- A pipette's head turns to any angle under its handle. This part connects the ejector plates, which turn with the head, to a link that stays on the handle's side.
- Datum: the plates' round shoulder, 20 mm across, and its axis.
- Above the shoulder, two opposite fingers of an 18.4 mm spigot stand 2.7 mm high. They are 8 mm wide and carry a 19.4 mm bead that starts at 1.2 mm. The part goes on from above.
- The handle's foot, 24.4 mm across, is at height 3.
- The link's floor presses down at height 3, outside the handle. It has a slot 5 mm wide from x = 13.2 to 14.6. Inside, two edges 5 mm apart face up at height 9.
- Load: 50 N down over 5 mm of travel; about 5 N up on return.
- The link must come off with a hand tool every three months.
- Wiped with 70% ethanol. 20,000 a year.

A plain ring passes force at every angle, and a lug on one side brings it out to the link. Acetal suits both the turning and the snapping.

- **Ring:** 22.8 mm outside, with an 18.6 mm lip that turns on the spigot with 0.1 mm a side. The bead stands on two fingers only, so the ring goes oval to pass it; the lip then sits beneath the bead and lifts the plates.
- **Lug:** 8.4 mm wide, reaching to x = 14.5. With 50 N about 3.4 mm beyond the plates' shoulder, bending is 50 × 3.4 / (8.4 × 2.8² / 6) = 15 MPa. The ring's top lies 0.2 mm below the handle's foot.
- **Prongs:** two, 1.4 mm wide, reach through the slot and hook 0.4 mm over the link's edges. Bending that far strains them about 3 × 1.4 × 0.4 / (2 × 6.35²) = 2%, which acetal takes for a moment.
- **Release:** the catches are ramped, and a 2 mm gap between the prongs admits the tool. A ramp holds less than a square catch, but the return pull is small.

CAD program (build123d, mm):

```python
"""Coupling ring."""

from build123d import *

PLAY = 0.1
ON = (Align.CENTER, Align.CENTER, Align.MIN)
COUPLING_H = 3
SPIGOT_R = 9.2
LUG_X = 14.5
LUG_W = 8.4
PRONG_X = 13.3
PRONG_Y = 2.4
PRONG_H = 6
FOOT_R = 12.2


def turned(*points, mode=Mode.ADD, arc=360, toward=None):
    """Revolves (radius, z) corners about Z: all round, or a sector centred on an angle."""
    with BuildSketch(Plane.XZ.rotated((0, 0, 0 if toward is None else toward - arc / 2))) as section:
        Polygon(*points, align=None)
    return revolve(section.sketch, Axis.Z, arc, mode=mode)


def tube(inner, outer, z0, z1, **how):
    return turned((inner, z0), (outer, z0), (outer, z1), (inner, z1), **how)


def slab(x0, x1, width, z0, z1, y=0, mode=Mode.ADD):
    with Locations(((x0 + x1) / 2, y, z0)):
        return Box(abs(x1 - x0), width, z1 - z0, align=ON, mode=mode)


top, root, catch = COUPLING_H - 0.2, COUPLING_H - 1, COUPLING_H + PRONG_H
with BuildPart() as ring:
    slab(10, LUG_X, LUG_W, 0, COUPLING_H)  # the link's floor presses on this lug
    tube(0, FOOT_R + 0.15, top, COUPLING_H, mode=Mode.SUBTRACT)
    turned((SPIGOT_R + PLAY, 0), (11.1, 0), (11.4, 0.3), (11.4, top), (SPIGOT_R + 0.6, top), (SPIGOT_R + 0.6, 1.15), (SPIGOT_R + PLAY, 1.15))
    # Two ramped prongs snap into the link, which lifts the ring by them; the service tool prises them out at the slot between
    with BuildSketch(Plane.YZ.offset(PRONG_X)):
        Polygon((1, root), (PRONG_Y, root), (PRONG_Y, catch), (PRONG_Y + 0.5, catch + 0.35), (PRONG_Y + 0.5, catch + 0.7), (1.8, catch + 2.8),
                (1, catch + 2.8), align=None)
        mirror(about=Plane.YZ)
    extrude(amount=LUG_X - PRONG_X, dir=(1, 0, 0))
    slab(PRONG_X, LUG_X, 2, root, COUPLING_H, mode=Mode.SUBTRACT)

result = ring.part
```
